- A hydraulic rod pushes a steel block along a tube while the block swings 90° about the rod. One of these parts at each end of the block carries both the push and the turning.
- Block: 50 mm long, with an 18 mm reamed bore right through.
- Rod: a 13.95 mm journal through that bore.
- Facing it at one end is a steel collar, 28 mm across; at the other a hardened washer, 25 mm across.
- Thrust: 3.6 kN against the collar, 2.5 kN against the washer.
- Slow, greased, a few swings a minute; 300 a year.

Thrust and turning act at the same place, so a flanged plain bush does both jobs. I turn it from phosphor bronze, which runs well on steel at low speed.

The flange is 28 mm across, like the collar, and 3 mm thick. Between the chamfers about 395 mm² bear, so the push gives 3,617 / 395 = 9 MPa. On the smaller washer the pull gives 8 MPa.

The body is 16 mm long. Two of them leave 18 mm free in the middle of the block, and support the journal near both ends.

The outside is 18.04 mm for a press fit. Pressing closes the bore by about as much, so it is turned to 14.04 mm and ends with 0.05 mm of play on the journal.

The model, in build123d:

```python
"""Thrust bush."""

from dataclasses import dataclass
from build123d import *

PRESS = 0.04
ADAPTER_BORE = 18
JOURNAL_D = 14
THRUST_D = 28
THRUST_T = 3


def drill(*patterns):
    for holes in patterns:
        cutter = holes.cutter()
        add([cutter.moved(at) for at in holes.at], mode=Mode.SUBTRACT)


@dataclass
class Turned:
    """Steps along z from start: (diameter, up to z), or (diameter, up to z, diameter there) for a cone."""

    start: float
    outside: list
    inside: list = ()
    edge: float = 0.5
    threads: tuple = ()  # diameter, pitch, from, to

    @property
    def end(self):
        return self.outside[-1][1]

    def is_groove(self, steps, i, side):
        if not 0 < i < len(steps) - 1 or len(steps[i]) > 2:
            return False
        return steps[i][1] - steps[i - 1][1] <= 8 and all(side * (steps[k][0] - steps[i][0]) > 0 for k in (i - 1, i + 1))

    def flank(self, side):
        """(radius, z) along the outside (1) or the inside (-1), with its edges chamfered."""
        steps = self.outside if side > 0 else self.inside or [(0, self.end)]
        corners, z = [], self.start
        for i, (d, end, *cone) in enumerate(steps):
            ends = []
            for k, at, inward in ((i - 1, z, 1), (i + 1, end, -1)):
                if cone or not d:
                    ends.append([((cone[0] if cone and inward < 0 else d) / 2, at)])
                    continue
                beside = None if not 0 <= k < len(steps) else steps[k][2] if k < i and len(steps[k]) > 2 else steps[k][0]
                drop = self.edge if beside is None else 0 if self.is_groove(steps, k, side) else side * (d - beside) / 2
                c = max(min(self.edge, drop, (end - z) / 3), 0)
                ends.append([(d / 2 - side * c, at), (d / 2, at + inward * c)][::inward])
            corners, z = corners + ends[0] + ends[1], end
        return list(dict.fromkeys((round(r, 4), round(z, 4)) for r, z in corners))

    def section(self):
        inside = [p for p in self.flank(-1)[::-1] if p not in self.flank(1)]
        if self.inside and not self.inside[0][0]:
            inside = inside[:-2] + [(0, self.inside[0][1]), (0, self.start)]
        return Face(Wire.make_polygon([(r, 0, z) for r, z in self.flank(1) + inside]))


def turned(shape, *holes):
    with BuildPart() as part:
        revolve(shape.section(), Axis.Z)
        drill(*holes)
    return part.part


THRUST_BUSH = Turned(-THRUST_T, [(THRUST_D, 0), (ADAPTER_BORE + PRESS, 16)], [(JOURNAL_D + PRESS, 16)])

result = turned(THRUST_BUSH)
```
